- Moving plate of a holding brake. Springs press it on the brake disc's lining; a magnet pulls it back 0.25 mm.
- Datum: the shaft's axis; angles anticlockwise from the right, seen from the front.
- Magnet's poles: rings from 56 to 69 mm and from 93 to 114 mm across. Balancing the springs takes 1.1 mWb through the plate.
- Six springs of 90 N, 6.5 mm across, on a 103 mm circle.
- Lining: ring from 74 to 94 mm across, on the other face.
- Three fixed posts, 7 mm across, on a 103 mm circle at 90° and every 120°. They guide the plate and stop it turning; its share of the torque is up to 8 N m.
- A splined hub, 53 mm across, turns inside it. The housing's bore is 122 mm.
- The posts' length can be set to suit the plate.
- Dry, about 95 °C; 20,000 a year.

Flux sets the thickness. All of it crosses the plate at the inner pole's edge, 69 mm across, where 3.8 mm of steel gives 824 mm². At 1.1 mWb that is about 1.3 T, which S235 carries without saturating.

The outline covers both poles: 114 mm outside and 56 mm in the bore, which clears the turning hub by 1.5 mm. Three open notches, 7.1 mm wide, ride on the posts. With 8 N m at 51.5 mm radius each post takes about 52 N, so plain notch flanks are enough, and 0.1 mm of play lets the plate move freely at the price of a tenth of a degree of backlash.

The shape is the same through its thickness, so one stroke of a compound die blanks it. Both faces are then ground, because a bowed plate would eat into a 0.25 mm gap.

The model, in CadQuery:

```python
"""Brake armature. Three notches ride on the spacers, and take the brake's torque."""

import cadquery as cq

BRAKE_D = 114
BRAKE_BORE = 56
BRAKE_PCD = 103
GUIDE_ANGLE = 90
PLATE_T = 3.8
PLATE_BORE = BRAKE_BORE
SPACER_D = 7
GUIDE_PLAY = 0.1

notches = (
    cq.Workplane("XY")
    .polarArray(BRAKE_PCD / 2 + SPACER_D, GUIDE_ANGLE, 360, 3)
    .slot2D(3 * SPACER_D + GUIDE_PLAY, SPACER_D + GUIDE_PLAY)
    .extrude(PLATE_T)
)

armature = (
    cq.Workplane("XY")
    .circle(BRAKE_D / 2)
    .circle(PLATE_BORE / 2)
    .extrude(PLATE_T)
    .cut(notches)
)

result = armature
```
